On a belt-driven aircraft, one toothed wheel at each end of a 5 mm shaft drives a left and a right rotor. Measure along the shaft from the wheel's middle.

- Belts: HTD 3M, 4 mm wide, running at +4.6 and -4.6. Each drives a 22-tooth pulley that must turn 1.375 times slower than the shaft.
- Some belts arrive up to 3.7° askew, toward the wheel's middle.
- The shaft has a flat at 0, 4 mm long and 0.4 mm deep.
- A bearing's face lies at 9. The wheel must stop 0.3 short of it and may touch only its inner ring, 6.9 mm across. A plate stands at 13 on the other side.
- Loose rings, 17.6 mm outside, 10 mm bore and 0.8 mm thick, close the outer sides.
- A belt must pass over the assembled wheel, so nothing beyond 18.2 mm across.
- Torque 0.34 N m at up to 8,300 rpm; 3,000 wheels a year.

The ratio gives 22 / 1.375 = 16 teeth. I turn the wheel from 6061-T6 and mill each track from its own end, which is why the outer flanges have to be loose rings. They sit on 10 mm spigots whose 0.6 mm proud rims are peened over them.

The tracks are 4.8 mm wide for the 4 mm belts. That leaves a solid land 4.4 mm wide between them, which does two jobs. At 17.6 mm across it is the middle flange for both belts, with its edges flared back by 0.2 mm over the outer 0.8 mm, so that an askew belt leans on a slope and not on a corner. It also takes the M3 set screw, right over the shaft's flat, so the wheel needs no separate hub.

Both ends finish in a 6.6 mm nose, 8.7 mm from the middle, which can meet only the bearing's inner ring. The wheel is the same both ways round and fits either end of the shaft.

The model, in CadQuery:

```python
"""Drive wheel. Two tracks, one for the left belt and one for the right"""

import math
import cadquery as cq

SHAFT_D = 5
RING_NOSE_D = 6.6
BELT_PITCH = 3
PITCH_LINE = 0.38
GROOVE_R, GROOVE_DEPTH, GROOVE_FLANK, TOOTH_TIP_R = 1, 1.3, 15, 0.3  # a round root, flared flanks and rounded tips
WHEEL_TEETH = 16
ARM_TRACK = 4.8
FLANGE_T = 0.8
STAKE_PROUD, STAKE_LAND, STAKE_OVER, STAKE_H = 0.6, 0.7, 0.35, 0.4  # the spigot's rim is peened over its flange
SMALL_FLANGE = (17.6, 10)
WHEEL_LAND, WHEEL_END = 2.2, 9  # from a drive wheel's middle to its tracks, and to its bearing
WHEEL_LAND_D, LAND_FLARE, LAND_FLARE_H = SMALL_FLANGE[0], 0.2, 0.8  # the land between the tracks is their middle flange, flared for the belts that run on askew
END_PLAY = 0.3  # each drive wheel is set this far off its bearing, with a feeler, so that the aluminium tube that holds the bearings apart can outgrow the steel shaft when warm


def tip_radius(teeth):
    return teeth * BELT_PITCH / (2 * math.pi) - PITCH_LINE


def groove_form(teeth):
    """For the groove on +x: the centre of its root, the normal of its +y flank, and the centre of the rounded tip there."""
    angle = math.radians(GROOVE_FLANK)
    root = cq.Vector(tip_radius(teeth) - GROOVE_DEPTH + GROOVE_R, 0)
    flank = cq.Vector(math.cos(angle), math.sin(angle))
    normal = cq.Vector(-math.sin(angle), math.cos(angle))
    across = root.dot(normal) + GROOVE_R + TOOTH_TIP_R
    return root, normal, normal * across + flank * math.sqrt((tip_radius(teeth) - TOOTH_TIP_R) ** 2 - across ** 2)


def grooves(teeth, z, width):
    root, normal, tip = groove_form(teeth)
    crest = tip.normalized()
    points = [root + normal * GROOVE_R, tip - normal * TOOTH_TIP_R, tip + (crest - normal).normalized() * TOOTH_TIP_R, tip + crest * TOOTH_TIP_R, tip + crest]
    side = [(p.x, p.y) for p in points]
    other = [(x, -y) for x, y in side]
    groove = (
        cq.Workplane("XY", origin=(0, 0, z))
        .moveTo(*side[0])
        .threePointArc((root.x - GROOVE_R, 0), other[0])
        .lineTo(*other[1])
        .threePointArc(other[2], other[3])
        .lineTo(*other[4])
        .lineTo(*side[4])
        .lineTo(*side[3])
        .threePointArc(side[2], side[1])
        .close()
        .extrude(width)
    )
    return cq.Workplane("XY").newObject(
        [groove.val().rotate((0, 0, 0), (0, 0, 1), 360 * i / teeth) for i in range(teeth)]
    )


def bored(profile, bore):
    """A turned piece: its outside from bottom to top, and a plain bore."""
    return (
        cq.Workplane("XZ")
        .polyline([(bore / 2, profile[0][1]), *profile, (bore / 2, profile[-1][1])])
        .close()
        .revolve(360, (0, 0, 0), (0, 1, 0))
    )


def spigot_profile(d, staked):
    """From the end of the teeth outward, as staked or as turned."""
    r, end, head = d / 2, FLANGE_T + STAKE_PROUD, FLANGE_T + STAKE_H
    if staked:
        return [(r, 0), (r, FLANGE_T), (r + STAKE_OVER, FLANGE_T), (r + STAKE_OVER, head), (r - STAKE_LAND, head), (r - STAKE_LAND, end)]
    return [(r, 0), (r, end - 0.2), (r - 0.2, end)]


WHEEL_TRACK_END, WHEEL_HALF = WHEEL_LAND + ARM_TRACK, WHEEL_END - END_PLAY


def wheel_profile(staked):
    tip, spigot = tip_radius(WHEEL_TEETH), [(r, WHEEL_TRACK_END + z) for r, z in spigot_profile(SMALL_FLANGE[1], staked)]
    land = [(WHEEL_LAND_D / 2, WHEEL_LAND - LAND_FLARE), (WHEEL_LAND_D / 2 - LAND_FLARE_H, WHEEL_LAND), (tip, WHEEL_LAND)]
    half = [*land, (tip, WHEEL_TRACK_END), *spigot, (RING_NOSE_D / 2, spigot[-1][1]), (RING_NOSE_D / 2, WHEEL_HALF)]
    return [*((r, -z) for r, z in half[::-1]), *half]


staked = True  # drawn with its rims already peened over the rings; False gives the wheel as turned, before the rings go on

wheel = bored(wheel_profile(staked), SHAFT_D)
for z in (WHEEL_LAND, -WHEEL_TRACK_END):
    wheel = wheel.cut(grooves(WHEEL_TEETH, z, ARM_TRACK))
wheel = wheel.cut(cq.Workplane("YZ").circle(3 / 2).extrude(WHEEL_LAND_D))

result = wheel
```
